At the front of a clear, syringe-shaped pen, this part steadies the refill's tip, seats the return spring and unscrews by hand for a new refill. Distances are from the barrel's front face, which is 11.4 mm across. Behind it lies a socket, 7.7 mm wide and 5.2 mm deep, with two opposite teeth, 6.7 mm apart, on a right-hand helix of 1 mm pitch; their 7° load flanks face rearward, 2.65 and 3.15 mm in. Behind the teeth two pads, also 6.7 mm apart, run from 4.4 mm in to the socket's floor. The refill's point lies 14.4 mm ahead when writing, 15.6 mm at full push and 9.4 mm when retracted; it must show at least 3 mm when writing and hide by at least 1 mm when retracted. The tip is 7.2 mm long and, behind a taper of 2.9 mm, 2.28 mm across; then the tube is 3 mm. The spring, 4 mm outside and 3.3 mm inside, seats 4.3 mm ahead and pushes with up to 3.7 N. Production is 1,000,000 a year.

The point's positions fix the length. With the front end 10.9 mm ahead of the barrel, the point stands 3.5 mm out when writing and 1.5 mm inside when retracted.

The cone is SAN, clear like the body, moulded in two halves over one stepped pin. The pin forms a 2.43 mm bore that guides the tip with 0.15 mm of play, a 3.2 mm throat for the refill's tube, and a 4.2 mm bore whose step seats the spring. The price of a slim nose is a wall of only 0.5 mm beside that step.

The thread is 7.5 mm across, with a 7° load flank and a 45° back, and the mould halves form it directly. On an unbroken thread, though, the load flank is undercut by up to 0.03 mm within 30° of the parting lines, on one side of each, and SAN would scrape there. So the thread is cut off 3 mm to either side of the axis, which leaves a gap at each parting line. The barrel's teeth, 4.6 mm wide, bear almost wholly between the gaps when the cone is tight, and bridge them as it turns. The thread has four turns and ends in a chamfer and a short plain pilot, which starts it square between the teeth. An 8.6 mm shoulder stops it on the barrel's face.

CAD program (CadQuery, mm):

```python
"""Nose cone, from its front end at z = 0 up toward the barrel, whose front face lies at SHOULDER_Z."""

import cadquery as cq
from math import copysign, radians, tan

DRAFT, LEAD_IN, INSIDE_R = 0.5, 0.3, 0.3
REFILL_D = 3
TIP_D = 2.28
NOSE_D, NOSE_EDGE, NOSE_BORE = 4.1, 0.4, TIP_D + 0.15
CONE_L, CONE_D = 8.1, 5.5
HUB_FRONT_D, HUB_D, HUB_ARC, SHOULDER_Z, NOSE_L = 6.3, 8.6, 4.2, 10.9, 15.8
THROAT_Z, THROAT_CONE, THROAT_D, THROAT_LEAD = 1.8, 0.5, REFILL_D + 0.2, 0.1
SEAT_Z, SEAT_D = 6.6, 4.2
THREAD_D, PITCH, THREAD_Z, THREAD_TURNS, THREAD_L = 7.5, 1, 0.45, 4, 4.2
THREAD_DEPTH, THREAD_CREST, THREAD_PLAY = 0.5, 0.2, 0.1
LOAD_FLANK, BACK_FLANK = 7, 45  # a buttress thread
THREAD_LEAD = 0.55  # it starts on a chamfer
THREAD_W = 6  # from parting line to parting line; any wider, the helix undercuts the load flank


def drafted(length, draft=DRAFT):
    """What a radius changes over this length of draft."""
    return length * tan(radians(draft))


def rim(r, z):
    """Picks the circular edge of this radius at this height."""
    return lambda e: e.geomType() == "CIRCLE" and abs(e.radius() - r) < 1e-3 and abs(e.Center().z - z) < 1e-3


def tooth(crest_r, root_r):
    """The section of a ridge, outside or inside, with the crest of its load flank at height 0."""
    depth = crest_r - root_r
    crest_w = copysign(THREAD_CREST, depth)
    return (root_r, -drafted(depth, LOAD_FLANK)), (crest_r, 0), (crest_r, crest_w), (root_r, crest_w + drafted(depth, BACK_FLANK))


def wound(section):
    """A section swept along one turn of the thread's helix."""
    path = cq.Wire.makeHelix(PITCH, PITCH, THREAD_D / 2)
    return cq.Workplane("XZ").polyline(section).close().sweep(path, isFrenet=True)


root_r, end = THREAD_D / 2 - THREAD_DEPTH, SHOULDER_Z + THREAD_L
seat_r = SEAT_D / 2 + drafted(NOSE_L - SEAT_Z)
throat_r = THROAT_D / 2 + drafted(SEAT_Z - THROAT_Z)

# the mould halves draw along Y, so the thread has a gap at each parting line, at both ends of X, with drafted ends
wide, narrow = THREAD_W / 2, THREAD_W / 2 - drafted(THREAD_D)
drawable = (
    cq.Workplane("XY", origin=(0, 0, -PITCH))
    .polyline([
        (wide, 0),
        (narrow, THREAD_D),
        (-narrow, THREAD_D),
        (-wide, 0),
        (-narrow, -THREAD_D),
        (narrow, -THREAD_D),
    ])
    .close()
    .extrude(4 * PITCH)
)

ridge = wound(tooth(THREAD_D / 2, root_r - 0.05)).intersect(drawable).val()
ridges = (
    cq.Workplane("XY")
    .pushPoints([(0, 0, SHOULDER_Z + THREAD_Z + turn * PITCH) for turn in range(THREAD_TURNS)])
    .eachpoint(lambda loc: ridge.moved(loc))
)

# the thread's lead-in, and a plain pilot that starts it square
lead_in = (
    cq.Workplane("XZ")
    .polyline([
        (root_r - THREAD_PLAY, NOSE_L),
        (root_r - THREAD_PLAY / 2, end + THREAD_PLAY),
        (root_r + THREAD_LEAD, end - THREAD_LEAD),
        (root_r + THREAD_LEAD, NOSE_L + PITCH),
        (root_r - THREAD_PLAY, NOSE_L + PITCH),
    ])
    .close()
    .revolve(360, (0, 0, 0), (0, 1, 0))
)

nose = (
    cq.Workplane("XZ")
    .moveTo(HUB_D / 2, SHOULDER_Z)
    .radiusArc((HUB_FRONT_D / 2, CONE_L), HUB_ARC)
    .lineTo(CONE_D / 2, CONE_L)
    .lineTo(NOSE_D / 2, 0)
    .lineTo(NOSE_BORE / 2, 0)
    .lineTo(NOSE_BORE / 2, THROAT_Z - THROAT_CONE)
    .lineTo(THROAT_D / 2, THROAT_Z)
    .lineTo(throat_r, SEAT_Z)
    .lineTo(SEAT_D / 2, SEAT_Z)
    .lineTo(seat_r, NOSE_L)
    .lineTo(root_r, NOSE_L)
    .lineTo(root_r, SHOULDER_Z)
    .close()
    .revolve(360, (0, 0, 0), (0, 1, 0))
)
nose = nose.edges().filter(rim(CONE_D / 2, CONE_L)).fillet(INSIDE_R)
nose = nose.edges().filter(rim(NOSE_D / 2, 0)).fillet(NOSE_EDGE)
nose = nose.edges().filter(rim(seat_r, NOSE_L)).chamfer(LEAD_IN)
nose = nose.edges().filter(rim(throat_r, SEAT_Z)).chamfer(THROAT_LEAD)

result = nose.union(ridges).cut(lead_in)
```
